A robot's wrist head has two short cross shafts, each running in a sleeve like this; 600 sleeves a year. Positions are along the shaft from where it meets the axis of its mitre gear's mate.

- Shaft bearings: 15 x 35 x 11, at 37 to 48 and 70 to 81. The shaft is 20 mm thick between them.
- Head: a 45 mm bore behind a face at 80, with four M4 threads, 10 deep, on a 53.5 mm circle. In one of the two places the bore ends at 63.
- There the free outside also carries the inner ring of a 45 x 68 x 12 bearing, at 41 to 53, and a seal lip at 53 to 60. The wrist bends about these.
- A gear turns from 92 outwards. A neighbouring foot stands 31.2 mm from the shaft's axis.
- Grease may not pass along the bore.
- The bearing nearest the mitre gear takes 1.8 kN.

One sleeve serves both places if its outside is a good journal all along. So it is turned from C45 and ground to 44.98 mm from 37 to 80, which fits the head's bore, the large bearing and the seal lip alike.

Where the bore ends at 63 the sleeve stands out freely. The 1.8 kN acts 20.5 mm further in, which is 37 N m on a 45/30 mm tube, or about 5 MPa. The large bearing loads the same stretch, 16 mm from the bore's end. Even at its static rating, about 11 kN, it adds only 176 N m. Both together make 30 MPa, a tenth of C45's yield point. Steel keeps this stiff for the gear mesh.

Inside, two 35.02 mm seats take the bearings' outer rings, which are bonded in. The 30 mm land between them clears the shaft.

The O-ring groove is at 73, within the head's bore in both places, and leaves 3 mm of wall. The flange is 62 mm across, just inside the neighbouring foot, and 6 mm thick. M4 heads then end at 90, 2 mm short of the gear.

CAD program (build123d, mm):

```python
"""Bearing cartridge."""

import math
from dataclasses import dataclass
from build123d import *

STOCK = 3  # left on cast faces that are machined
LEAD_IN = 0.5
SEAL_LEAD_IN = (2.5, 20)  # depth and angle, in each bore that an O-ring is pushed into
SLIDING = 0.02  # of a bearing's outer ring, G6: it is bonded in a steel seat, so that only the inner ring's fit takes from its C3 clearance
GROOVE_DEPTH = 2
GROOVE_WIDTH = 3.4
CLEAR = {3: 3.4, 4: 4.5, 5: 5.5, 6: 6.6, 8: 9, 10: 11, 12: 13.5, 16: 17.5, 20: 22}
COUNTERBORE = {3: 6.5, 4: 8, 5: 10, 6: 11, 8: 15, 10: 18, 12: 20, 16: 26}
DRILL_POINT = 140


def sin(angle):
    return math.sin(math.radians(angle))


def cos(angle):
    return math.cos(math.radians(angle))


def tan(angle):
    return math.tan(math.radians(angle))


def polar(radius, angles):
    return [(radius * cos(a), radius * sin(a)) for a in angles]


def ring(diameter, count, start=0):
    return polar(diameter / 2, [start + 360 * k / count for k in range(count)])


def oblong(x0, x1, y0, y1, radius=0):
    return [(x0, y0, radius), (x1, y0, radius), (x1, y1, radius), (x0, y1, radius)]


@dataclass(frozen=True)
class Side:
    """A face of a piece, square to an axis. Points on it are (y, z), (x, z) or (x, y)."""
    way: str  # out of the metal
    level: float

    @property
    def normal(self):
        return Vector(*(int(self.way[0] + "1") * (axis == self.way[1]) for axis in "XYZ"))

    def point(self, at=(0, 0), out=0):
        place = list(at[:2])
        place.insert("XYZ".index(self.way[1]), self.level)
        return Vector(*place) + self.normal * out

    def place(self, at=(0, 0), out=0):
        return Plane(self.point(at, out), x_dir=(0, 1, 0) if self.way[1] == "X" else (1, 0, 0), z_dir=self.normal).location


def outline(points):
    """A sketch through corners (x, y) or (x, y, radius)."""
    area = sum(a[0] * b[1] - b[0] * a[1] for a, b in zip(points, [*points[1:], points[0]]))
    with BuildSketch() as sketch:
        Polygon(*(p[:2] for p in (points if area > 0 else points[::-1])), align=None)
        for x, y, *radius in points:
            if radius and radius[0]:
                fillet(sketch.vertices().sort_by_distance((x, y, 0))[0], radius[0])
    return sketch.sketch


def prism(points, side, height, taper=0):
    """The outline on that side, drawn out of it by height."""
    plane = {"X": Plane.YZ.offset(side.level), "Y": Plane.XZ.offset(-side.level), "Z": Plane.XY.offset(side.level)}[side.way[1]]
    with BuildPart() as part:
        extrude(plane * outline(points), amount=height, dir=side.normal, taper=taper)
    return part.part


def revolved(points, axis="Z", at=(0, 0)):
    """The half section (radius, length along the axis, corner radius), turned about an axis through at."""
    with BuildPart() as part:
        revolve(Plane.XZ * outline(points), axis=Axis.Z)
    return part.part.moved(Side("+" + axis, 0).place(at))


def seal_mouth(radius, level, inward):
    """The lead-in of a bore for an O-ring, from the face to the wall."""
    depth, angle = SEAL_LEAD_IN
    return [(radius + depth * tan(angle), level), (radius, level + inward * depth)]


def stepped(start, outside, inside=(), edge=LEAD_IN, sealed=None):
    """The half section of a turned piece from its steps (diameter, where it ends), chamfered on the outside and at the mouths.
    sealed: the end, +Z or -Z, at which an O-ring enters the bore."""
    def flank(steps):
        return [p for (d, end), begin in zip(steps, [start, *(e for _, e in steps)]) for p in ((d / 2, begin), (d / 2, end))]

    corners = flank(outside) + flank(inside or [(0, outside[-1][1])])[::-1]
    section = []
    for k, (a, b, c) in enumerate(zip([corners[-1], *corners], corners, [*corners[1:], corners[0]])):
        before, after = Vector(*b) - Vector(*a), Vector(*c) - Vector(*b)
        size = min(edge, 0.4 * before.length, 0.4 * after.length)
        if (sealed, k) == ("+Z", 2 * len(outside)):
            section += seal_mouth(*b, -1)
        elif (sealed, k) == ("-Z", len(corners) - 1):
            section += seal_mouth(*b, 1)[::-1]
        elif b[0] and before.cross(after).Z > 0 and size > 0.25 and (k <= 2 * len(outside) or k == len(corners) - 1):
            section += [tuple(Vector(*b) - before.normalized() * size)[:2], tuple(Vector(*b) + after.normalized() * size)[:2]]
        else:
            section.append(b)
    return section


@dataclass(frozen=True)
class Holes:
    """Drilled, tapped or reamed from a side. head: diameter and height of the counterbore above that side."""
    side: Side
    at: list
    d: float
    depth: float
    kind: str = "drill"
    head: tuple = None
    pitch: float = 0

    @property
    def drill(self):
        return {"drill": self.d, "ream": self.d - (0.2 if self.d <= 13 else 0.5), "tap": round(self.d - self.pitch + 0.01, 1)}[self.kind]

    @property
    def drill_depth(self):
        return self.depth + {"drill": 0, "ream": 2 if self.d > 3 else 0.6, "tap": 2 * self.pitch}[self.kind]

    def solids(self):
        r, core, deep = self.d / 2, self.drill / 2, self.drill_depth
        top = [(0, self.head[1]), (self.head[0] / 2, self.head[1]), (self.head[0] / 2, 0)] if self.head else [(0, 0)]
        step = [(r, -self.depth), (core, -self.depth)] if self.kind != "drill" else []
        hole = revolved([*top, (r, 0), *step, (core, -deep), (0, -deep - core / tan(DRILL_POINT / 2))])
        return [hole.moved(self.side.place(p)) for p in self.at]

    def places(self, out=0):
        return [self.side.place(p, out) for p in self.at]

    def threads(self):
        return [{"male": False, "d": self.d, "pitch": self.pitch, "from": self.side.point(p), "to": self.side.point(p, -self.depth)} for p in self.at]


def clearance(side, at, size, depth, sunk=0):
    return Holes(side, at, CLEAR[size], depth + 0.5, head=(COUNTERBORE[size], sunk) if sunk else None)


@dataclass(frozen=True)
class Bore:
    """A round seat that opens on a side. cored: the hole that is there before; fit: it locates something, and has a lead-in;
    sealed: an O-ring is pushed into it."""
    side: Side
    d: float
    depth: float
    cored: float = 0
    at: tuple = ((0, 0),)
    fit: bool = True
    sealed: bool = False

    def solids(self):
        r = self.d / 2
        mouth = seal_mouth(r, 0, -1) if self.sealed else [(r + LEAD_IN, 0), (r, -LEAD_IN)] if self.fit else [(r, 0)]
        seat = revolved([(0, 0), *mouth, (r, -self.depth), (0, -self.depth)])
        return [seat.moved(self.side.place(p)) for p in self.at]


@dataclass(frozen=True)
class Flat:
    """All that stands up to height above a side is milled away, inside an outline or a diameter, but for a spigot."""
    side: Side
    within: object
    height: float = STOCK
    at: tuple = ((0, 0),)
    spigot: float = 0
    cored: float = 0

    def solids(self):
        if isinstance(self.within, list):
            return [prism(self.within, self.side, self.height + 0.5)]
        r, inner, top = self.within / 2, self.spigot / 2, self.height
        tip = [(inner - LEAD_IN, top + 0.5), (inner - LEAD_IN, top), (inner, top - LEAD_IN)] if inner else [(0, top + 0.5)]
        room = revolved([(inner, 0), (r, 0), (r, top + 0.5), *tip])
        return [room.moved(self.side.place(p)) for p in self.at]


@dataclass(frozen=True)
class Pocket:
    """Milled down to a side, inside an outline."""
    side: Side
    within: list
    height: float

    def solids(self):
        return [prism(self.within, self.side, self.height + 0.5)]


@dataclass(frozen=True)
class Undercut:
    """A ring between two diameters that a disc cutter faces behind a flange."""
    side: Side
    between: tuple
    height: float

    def solids(self):
        return [revolved(oblong(self.between[0] / 2, self.between[1] / 2, 0, self.height + 2)).moved(self.side.place())]


@dataclass(frozen=True)
class Groove:
    """An O-ring's groove along a closed path; its floor is a side that looks up or down."""
    side: Side
    path: Wire
    width: float = 3.175

    def solids(self):
        band = Face(self.path.offset_2d(self.width / 2), [self.path.offset_2d(-self.width / 2)])
        with BuildPart() as room:
            extrude(band.moved(Pos(0, 0, self.side.level)), amount=GROOVE_DEPTH + 0.5, dir=self.side.normal)
        return [room.part]


def machined(blank, cuts):
    """The blank less its machined features."""
    with BuildPart() as part:
        add(blank)
        for kind in (Flat, Pocket, Undercut, Groove, Bore, Holes):
            if tools := [solid for cut in cuts.values() if isinstance(cut, kind) for solid in cut.solids()]:
                add(tools, mode=Mode.SUBTRACT)
    return part.part


CASE_FLOOR_Y = -80
CARTRIDGE_D, CARTRIDGE_BOLTS = 45, ring(53.5, 4, 45)


def radial_groove(bore, z):
    return revolved(oblong(bore / 2, bore / 2 + GROOVE_DEPTH + 1, z - GROOVE_WIDTH / 2, z + GROOVE_WIDTH / 2))


MITRE_BACK = 37
CROSS_BEARING_Z = (MITRE_BACK, 70)
CARTRIDGE_END = 6 - CASE_FLOOR_Y
CARTRIDGE_STEPS = (MITRE_BACK, [(CARTRIDGE_D - 0.02, -CASE_FLOOR_Y), (62, CARTRIDGE_END)],
                   [(35 + SLIDING, MITRE_BACK + 11), (30, CROSS_BEARING_Z[1]), (35 + SLIDING, CARTRIDGE_END)])
CARTRIDGE_O_RING, CARTRIDGE_SEAL_Z = CARTRIDGE_D - 2 * GROOVE_DEPTH, 73
CARTRIDGE_CUTS = {"screw holes": clearance(Side("+Z", CARTRIDGE_END), CARTRIDGE_BOLTS, 4, CARTRIDGE_END + CASE_FLOOR_Y)}

with BuildPart() as sleeve:
    add(revolved(stepped(*CARTRIDGE_STEPS)))
    add(radial_groove(CARTRIDGE_O_RING, CARTRIDGE_SEAL_Z), mode=Mode.SUBTRACT)

result = machined(sleeve.part, CARTRIDGE_CUTS)
```
